This cover keeps rain and spray off a drone's electronics and lifts off for service. 300 a year.

Datum: centre of its lower rim; x right as seen from ahead, y rearward, z up, in mm.
- Eight-sided base plate, 258 x 366, underside at z 11.7; ends 83 wide, sides 166 long. Foam stands 3.1 proud round its edge and must be squeezed.
- Four M4 threads in bracket faces at x ±130.9, y ±35, z 20.35. The faces lean inward 3° toward the top.
- Four 30 mm arm tubes leave diagonally at z 35. Rubber collars, 46 across, seal round them from outside; each has a tongue, 38 wide, that reaches down to z 10.
- Battery plug, 27 x 10.6, enters from the front at x 0, z 46. The power inlet that takes it has a face of 36 x 20 at y −182.
- Status lamp, 24 across, at y −183, z 3.7 to 11.7.
- Upper plate, 1 mm smaller all round than the base plate: 256 x 364, z 56 to 58.3.
- Electronics and leads reach z 88.
- A fin is glued on top from y 78 to 149; its foot has a 345.2 radius centred at z −220.
- Folded propeller blades pass at y ±200.

At 300 a year a vacuum-forming tool is affordable, and ABS sheet forms and paints well. The nominal wall is 2 mm.

The plan follows the base plate 5 mm outside it, which makes 268 x 376 mm. The walls lean 3°: that matches the brackets and frees the part from its tool. They clear the upper plate by 0.9 mm. At the plate's height the wall presses the foam from 3.1 mm to about 2.3 mm. Upright corners have an 8 mm radius and upper edges 4 mm, so the sheet isn't drawn over sharp edges.

The roof is arched, 113 mm high in the middle, with a raised spine at 125 mm that gives the fin its seat. Both clear the electronics.

The arm notches are 32 mm wide and open down to the rim, so the canopy lifts straight off over the tubes. The collars overlap each notch by 7 mm round its top, and their tongues by 3 mm on each side below. The plug's window is 30 x 12 mm, and the lamp has a 26 mm notch. Four 4.5 mm holes take the screws.

Round the plug, the window leaves 1.5 mm open at each end and 0.7 mm above and below, where driven rain and spray would get in. The power inlet's designer is therefore asked for a frame of soft foam, 36 x 20 outside and 30 x 12 inside, glued to the inlet's face before the canopy is used. The leaning wall squeezes it: the wall is 2.1 mm in front of the face at the frame's foot and 1.1 mm at its top. The foam must be 3 mm thick at the foot and sides but 2 mm along the top, with that strip's upper edge bevelled to 1 mm: the window's edges slide over it whenever the canopy goes on or comes off, and would catch on 3 mm.

The model, in CadQuery:

```python
"""Canopy."""

import math
import cadquery as cq

CLEAR = {3: 3.4, 4: 4.5, 5: 5.5}


def polar(r, angle, t=0):
    """The point r out along a bearing, and t to its left."""
    c, s = math.cos(math.radians(angle)), math.sin(math.radians(angle))
    return r * c - t * s, r * s + t * c


ARM_Z = 441
DIAGONALS = (45, 135, 225, 315)
RIM_Z = 406
CANOPY_W, CANOPY_L, NOSE_W, SHOULDER_Y = 134, 188, 44, 85  # half sizes at the rim
CANOPY_WALL, CANOPY_DRAFT, CANOPY_EDGE = 2, 3, 4
ROOF_H, ROOF_R = 113, 380
SPINE_H, SPINE_R, SPINE_SLOPE = 125, 345, 36
SPINE = ((-195, 17), (-140, 24), (-80, 31), (-20, 37), (40, 41), (95, 38), (145, 32), (195, 25))  # y, half width of its back
ARM_NOTCH_W = 32
WINDOW_W, WINDOW_H, WINDOW_R, WINDOW_Z = 30, 12, 3, 46
LAMP_NOTCH_W, LAMP_NOTCH_H = 26, 12.5
WALL_SKEW = math.degrees(math.atan2(CANOPY_W - NOSE_W, CANOPY_L - SHOULDER_Y))
WALL_FACING = dict(zip(DIAGONALS, (WALL_SKEW, 180 - WALL_SKEW, 180 + WALL_SKEW, -WALL_SKEW)))
WALL_OUT = polar(CANOPY_W, -WALL_SKEW, SHOULDER_Y)[0]  # from the middle to a diagonal wall, at the rim
WALL_R = (WALL_OUT - (ARM_Z - RIM_Z) * math.tan(math.radians(CANOPY_DRAFT))) / math.cos(math.radians(45 - WALL_SKEW))  # where an arm's axis leaves it
PLATE_GAP = 42
DECK_Z = ARM_Z - PLATE_GAP / 2
BRACKET_BAR = 12.7
BRACKET_Y = 35
BRACKET_Z = DECK_Z + BRACKET_BAR / 2
BRACKET_X = CANOPY_W - CANOPY_WALL - (BRACKET_Z - RIM_Z) * math.tan(math.radians(CANOPY_DRAFT))
BRACKETS = [(sx, sy * BRACKET_Y) for sx in (1, -1) for sy in (-1, 1)]
WALL_IN = [(-sx * math.cos(math.radians(CANOPY_DRAFT)), 0, -math.sin(math.radians(CANOPY_DRAFT))) for sx, _ in BRACKETS]


def body_plan(inset):
    """The canopy's eight-sided plan at its rim, drawn in by `inset`."""
    quarter = [(NOSE_W, -CANOPY_L), (CANOPY_W, -SHOULDER_Y), (CANOPY_W, SHOULDER_Y), (NOSE_W, CANOPY_L)]
    plan = cq.Workplane("XY").polyline(quarter + [(-x, -y) for x, y in quarter]).close()
    return plan.offset2D(-inset, "intersection") if inset else plan


def spine_height(y, wall=0):
    return SPINE_H - SPINE_R + math.sqrt((SPINE_R - wall) ** 2 - y * y)


def canopy_body(wall):
    """The canopy as one solid, `wall` inside its skin: drafted walls, an arched roof and a raised spine."""
    rise = math.tan(math.radians(SPINE_SLOPE))
    sections = []
    for y, half in SPINE:
        top, half = spine_height(y, wall), half - wall * math.tan(math.radians(SPINE_SLOPE / 2))
        corners = ((-half - 24 / rise, top - 24), (half + 24 / rise, top - 24), (half, top), (-half, top))
        sections.append(cq.Wire.makePolygon([cq.Vector(x, y, z) for x, z in corners], close=True))
    roof = (
        cq.Workplane("YZ", origin=(-CANOPY_W - 10, 0, ROOF_H - ROOF_R))
        .circle(ROOF_R - wall)
        .extrude(2 * CANOPY_W + 20)
        .union(cq.Workplane(obj=cq.Solid.makeLoft(sections)))
    )
    return (
        body_plan(wall)
        .extrude(SPINE_H + 5, taper=CANOPY_DRAFT)
        .edges("not #Z")
        .fillet(2 * CANOPY_EDGE - wall)
        .intersect(roof)
        .edges()
        .filter(lambda e: e.BoundingBox().zmin > WINDOW_Z)
        .fillet(CANOPY_EDGE - wall)
    )


def wall_plane(arm, r, z, lean):
    """A plane along the diagonal wall of that arm, through the arm's axis at r; its normal rises by `lean`."""
    lean, facing = math.radians(lean), WALL_FACING[arm]
    return cq.Plane(
        origin=(*polar(r, arm), z),
        xDir=(*polar(1, facing + 90), 0),
        normal=(*polar(math.cos(lean), facing), math.sin(lean)),
    )


def notch_planes():
    """A plane in each diagonal wall, round the arm. It is parallel to the opposite wall, on which the canopy lies to be trimmed."""
    return [wall_plane(a, WALL_R - CANOPY_WALL / 2, ARM_Z - RIM_Z, -CANOPY_DRAFT) for a in DIAGONALS]


def arm_notch(plane):
    r, drop = ARM_NOTCH_W / 2, ARM_Z - RIM_Z + 5
    return (
        cq.Workplane(plane)
        .workplane(offset=-8)
        .moveTo(-r, -drop)
        .lineTo(r, -drop)
        .lineTo(r, 0)
        .threePointArc((0, r), (-r, 0))
        .close()
        .extrude(16)
    )


def nose_opening(width, height, z):
    return (
        cq.Workplane("XZ", origin=(0, 8 - CANOPY_L, z))
        .rect(width, height)
        .extrude(16)
        .edges("|Y")
        .fillet(WINDOW_R)
    )


canopy = canopy_body(0).cut(canopy_body(CANOPY_WALL))
for plane in notch_planes():
    canopy = canopy.cut(arm_notch(plane))

# The battery plug's window and the status lamp's notch. The window lets rain in until the power inlet's face has its foam frame.
canopy = canopy.cut(nose_opening(LAMP_NOTCH_W, 2 * LAMP_NOTCH_H, 0))
canopy = canopy.cut(nose_opening(WINDOW_W, WINDOW_H, WINDOW_Z))

for (sx, y), way in zip(BRACKETS, WALL_IN):
    at = cq.Vector(sx * BRACKET_X, y, BRACKET_Z - RIM_Z) - cq.Vector(*way) * (CANOPY_WALL + 1)
    bore = cq.Workplane(cq.Plane(origin=at, xDir=(0, 1, 0), normal=way)).circle(CLEAR[4] / 2).extrude(CANOPY_WALL + 2)
    canopy = canopy.cut(bore)

result = canopy
```
